A drone's landing leg meets the hub here. The socket hangs under a flat 3 mm hub plate and holds a tube that leans 20°, foot outward.
- Datum: where the leg's axis meets the plate's underside. Two M4 screws come down through the plate, 8.5 mm either side of it, square to the lean.
- The tube is 22 mm outside. Its top end is 17 mm down the axis.
- A brace takes hold of the leg from 122 mm down the axis; stay above it.
- A firm landing pushes 705 N up the leg and, by lever action about the brace, 730 N sideways into the socket.
- The leg must come out for replacement with a hand tool.
- Outdoors; 120 a year.

Most of the landing load is a push along the leg, so the bore is blind. The tube's end seats on solid metal 17 mm below the plate and no clamp has to hold 705 N by friction.

The sideways 730 N needs length: the bore holds 35 mm of tube. It is 22.15 mm wide, and a slit with one M4 pinch screw takes up the play. Undoing that screw frees the leg from the socket. The barrel is 29 mm outside, which leaves a 3.4 mm wall, and blends into the 12 mm wide lug.

The pinch screw's head seats flat in an 8 mm spot face, cut 0.1 mm below the lug's side so that it cleans up all round. The lug's flat side starts 16.7 mm from the leg's axis, but the 7 mm head reaches in to 15 mm and would otherwise ride 0.24 mm up the blend.

The top is cut 20° off square to the bore, so the socket lies flat on the plate. Two M4 threads, 9 mm deep, are square to that face.

It is milled from 6061-T6 and anodised. Metal is chosen for threads that carry the prying of the leg.

CAD program (CadQuery, mm):

```python
"""Leg socket. Its origin is the brief's datum and z runs up the leg's axis, so the face under the plate is tilted 20° here."""

import math
import cadquery as cq

CLEAR = {3: 3.4, 4: 4.5}  # clearance holes, ISO 273
PITCH = {3: 0.5, 4: 0.7, 6: 1}
TUBE_PLAY = 0.15  # a milled seat over a drawn tube; the pinch screw takes it up
BLOCK_THREAD = 9
SLEEVE_ROOT = 6.2  # blend between barrel and strip
LUG_BLEND = 3.2
SLIT = 1.5
SAW_D = 50
SPLAY = 20
LEG_D = 22
LEG_SEAT_D = LEG_D + TUBE_PLAY
COLLAR_D = 29
LEG_SEAT = -17
LEG_SOCKET_L = 52
LEG_SCREW_Y = 8.5
LEG_LUG = (-18.5, -45, 5, 12)  # x, z, radius, width
LEG_SPOT = (8, 0.1)  # spot face that keeps the pinch screw's head off the blend: diameter, depth below the lug's side
LEG_FLAT = -15
LEG_SLIT_START = (-33, -41)


def sin(degrees):
    return math.sin(math.radians(degrees))


def cos(degrees):
    return math.cos(math.radians(degrees))


def on_circle(center, radius, angle):
    return (center[0] + radius * cos(angle), center[1] + radius * sin(angle))


x, z, r, width = LEG_LUG
reach = COLLAR_D / 2 + 2
rise = math.tan(math.radians(SPLAY))

# A round barrel with a blended strip that reaches out to the lug
low = x - r - 1
root = -math.sqrt((COLLAR_D / 2) ** 2 - (width / 2) ** 2)
socket = (
    cq.Workplane("XY", origin=(0, 0, -LEG_SOCKET_L))
    .circle(COLLAR_D / 2)
    .extrude(LEG_SOCKET_L + 10)
    .center(low / 2, 0)
    .rect(-low, width)
    .extrude(LEG_SOCKET_L + 10)
    .edges("|Z")
    .edges(cq.selectors.BoxSelector((root - 0.1, -width, -100), (root + 0.1, width, 100)))
    .fillet(SLEEVE_ROOT)
)

# Side outline: tilted top, flat, hollow blend and round lug, joined by tangents
lug = (x, z)
blend = (LEG_FLAT - LUG_BLEND, z + 9)
dx, dz = x - blend[0], z - blend[1]
upper = math.degrees(math.atan2(dz, dx) - math.acos(-(LUG_BLEND + r) / math.hypot(dx, dz)))
dx, dz = LEG_FLAT - x, -LEG_SOCKET_L - z
lower = math.degrees(math.atan2(dz, dx) - math.acos(r / math.hypot(dx, dz)))
outline = (
    cq.Workplane("XZ")
    .moveTo(LEG_FLAT, -LEG_SOCKET_L)
    .lineTo(reach, -LEG_SOCKET_L)
    .lineTo(reach, -reach * rise)
    .lineTo(LEG_FLAT, -LEG_FLAT * rise)
    .lineTo(LEG_FLAT, blend[1])
    .threePointArc(on_circle(blend, -LUG_BLEND, (upper - 180) / 2), on_circle(blend, -LUG_BLEND, upper))
    .lineTo(*on_circle(lug, r, upper))
    .threePointArc(on_circle(lug, r, (upper + lower) / 2), on_circle(lug, r, lower))
    .close()
    .extrude(COLLAR_D, both=True)
)
socket = socket.intersect(outline)

# Seat for the leg
seat = cq.Workplane("XY", origin=(0, 0, -LEG_SOCKET_L)).circle(LEG_SEAT_D / 2).extrude(LEG_SOCKET_L + LEG_SEAT)
socket = (
    socket.cut(seat)
    .faces("<Z")
    .edges("%CIRCLE")
    .filter(lambda e: abs(e.radius() - LEG_SEAT_D / 2) < 0.01)
    .chamfer(0.5)
)

# Pinch screw: spot face, clearance and thread
socket = (
    socket.cut(cq.Workplane("XZ", origin=(x, width, z)).circle(LEG_SPOT[0] / 2).extrude(width / 2 + LEG_SPOT[1]))
    .cut(cq.Workplane("XZ", origin=(x, width / 2, z)).circle(CLEAR[4] / 2).extrude(width / 2))
    .cut(cq.Workplane("XZ", origin=(x, 0, z)).circle(4 / 2).extrude(width / 2))
)

# Saw slit
slit = (
    cq.Workplane("XZ")
    .center(LEG_SLIT_START[0], LEG_SLIT_START[1] - 15)
    .slot2D(30 + SAW_D, SAW_D, 90)
    .extrude(SLIT / 2, both=True)
)
socket = socket.cut(slit)

# Threads square to the tilted face
top = cq.Plane(origin=(0, 0, 0), xDir=(cos(SPLAY), 0, -sin(SPLAY)), normal=(sin(SPLAY), 0, cos(SPLAY)))
screws = [(0, -LEG_SCREW_Y), (0, LEG_SCREW_Y)]
socket = (
    socket.cut(cq.Workplane(top).pushPoints(screws).circle(4 / 2).extrude(-BLOCK_THREAD))
    .cut(cq.Workplane(top).pushPoints(screws).circle((4 - PITCH[4]) / 2).extrude(-BLOCK_THREAD - 2))
)

result = socket
```
